- Carries live or neutral from the track's conductor to a soldered 18 AWG lead, in a 120 V, 6.5 W spotlight.
- Datum: z = 0 on the plate of the moulded head that holds it; y = 0 at the back wall of its slot.
- The slot runs from z = 1 to 3.6, is 4.6 mm wide and 1 mm deep, and has crush ribs on its back wall that leave 0.56 mm of depth. Above it the room is 5.9 mm wide, with a floor at z = 5.5 in front. Below z = 1 it is open, down to z = −11.5.
- The conductor's underside is at z = 6.8, from 6.5 to 9.5 mm in front of the back wall. The contact wipes onto it sideways as the lamp turns 90°.
- It is pushed in from above and must not come out again.
- Indoor use; 200,000 a year.

The part has to be conductor, spring and its own lock, so it is 0.6 mm phosphor bronze strip from a progressive die.

The 4.4 mm shank slides through the slot until the 5.5 mm shoulders sit at z = 3.6. A lance 1.2 mm wide and 8 mm long, punched free on three sides, then springs out 0.3 mm just under the slot's lower edge and stops it from backing out.

The blade bends forward at z = 6.4, with 0.9 mm of room beneath to flex. The bend's inner radius is 1.8 mm, three times the strip. The blade's flat top is at z = 7.0, and so presses on the conductor by 0.2 mm. Left flat, the end would stand 0.2 mm above the underside that it must slide beneath, and butt against the conductor's side; turned up, it would stand higher still. So the last 1.5 mm is turned down by 25°. The end enters below the conductor, by 0.2 mm at its rounded corner, which goes under first, and by 0.4 mm at its middle. The blade ends 9 mm in front of the back wall, which leaves 0.6 mm of the flat under the conductor. The blade's end corners are rounded by 2 mm.

A 1.4 mm eye near the tail takes the stripped lead for soldering.

CAD program (OpenSCAD, mm):

```openscad
/*
Contact.

It lies down here: y runs up the shank from its tail, which is at z = -11 in the brief,
and z runs forward from the shank's back, 0.4 mm in front of the slot's back wall.
*/

$fn = 96;

eps = 0.01;

LIVE_Z = 6.4;
ROOF_Z = 1;
GRIP_Z = 3.6;
LIVE_Y = 3.9;
LIVE_TAIL = -11;
STRIP_T = 0.6;
STRIP_R = 1.8;
SHANK_W = 4.4;
// the tip is turned down to slide under the conductor
BLADE_W = 5.5;
BLADE_R = 2;
BLADE_REACH = 12.5;
TIP_L = 1.5;
TIP_DROP = 25;
EYE_Y = 2;
EYE_D = 1.4;
// punched free on three sides
LANCE_W = 1.2;
LANCE_L = 8;
LANCE_RISE = 2.4;
LANCE_GAP = 0.7;
LANCE_Z = ROOF_Z - 0.1 - LANCE_L;

function lean(height, angle) = height * tan(angle);

function polar(radius, angle) = radius * [cos(angle), sin(angle)];

function arc(centre, radius, from, to) =
    let (steps = ceil($fn * abs(to - from) / 360))
    [for (i = [0 : steps]) centre + polar(radius, from + (to - from) * i / steps)];

// Where the tip turns down.
function blade_knee(back) = BLADE_REACH - back - polar(TIP_L, TIP_DROP)[0];

back = LIVE_Y;
seat = LIVE_Z;
tail = LIVE_TAIL;

under = seat - tail;
top = under + STRIP_T;
reach = BLADE_REACH - back;
down = polar(TIP_L, TIP_DROP)[1];
knee = blade_knee(back);

// centres of the two bends
heel_bend = [under - STRIP_R, STRIP_T + STRIP_R];
knee_bend = [under - STRIP_R, knee - lean(STRIP_R + STRIP_T, TIP_DROP / 2)];

module side() {
    tip = [top - down, reach];
    polygon(concat(
        [[0, 0]],
        arc(heel_bend, STRIP_R + STRIP_T, -90, 0),
        arc(knee_bend, STRIP_R + STRIP_T, 0, TIP_DROP),
        [tip, tip - polar(STRIP_T, TIP_DROP)],
        arc(knee_bend, STRIP_R, TIP_DROP, 0),
        arc(heel_bend, STRIP_R, 0, -90),
        [[0, STRIP_T]]
    ));
}

module front() {
    hull() {
        for (x = [-1, 1])
            translate([x * (BLADE_W / 2 - BLADE_R), reach - BLADE_R])
                circle(r = BLADE_R);
        translate([-BLADE_W / 2, -eps])
            square([BLADE_W, STRIP_T]);
    }
}

module strip() {
    intersection() {
        rotate([90, 0, 90])
            linear_extrude(BLADE_W + 2 * eps, center = true)
                side();
        translate([0, top + TIP_L, 0])
            rotate([90, 0, 0])
                linear_extrude(top + TIP_L + eps)
                    front();
    }
}

module punched() {
    translate([0, 0, -eps])
        linear_extrude(STRIP_T + 2 * eps) {
            // shoulders seat it in its slot
            for (m = [0, 1])
                mirror([m, 0])
                    translate([SHANK_W / 2, -eps])
                        square([(BLADE_W - SHANK_W) / 2 + eps, GRIP_Z - tail + eps]);
            translate([0, EYE_Y])
                circle(d = EYE_D);
            translate([0, LANCE_Z - tail + (LANCE_L + LANCE_GAP) / 2])
                square([LANCE_W + 2 * LANCE_GAP, LANCE_L + LANCE_GAP], center = true);
        }
}

module lance() {
    translate([0, LANCE_Z - tail, STRIP_T / 2])
        rotate([LANCE_RISE, 0, 0])
            translate([-LANCE_W / 2, 0, -STRIP_T / 2])
                cube([LANCE_W, LANCE_L, STRIP_T]);
}

union() {
    difference() {
        strip();
        punched();
    }
    lance();
}
```
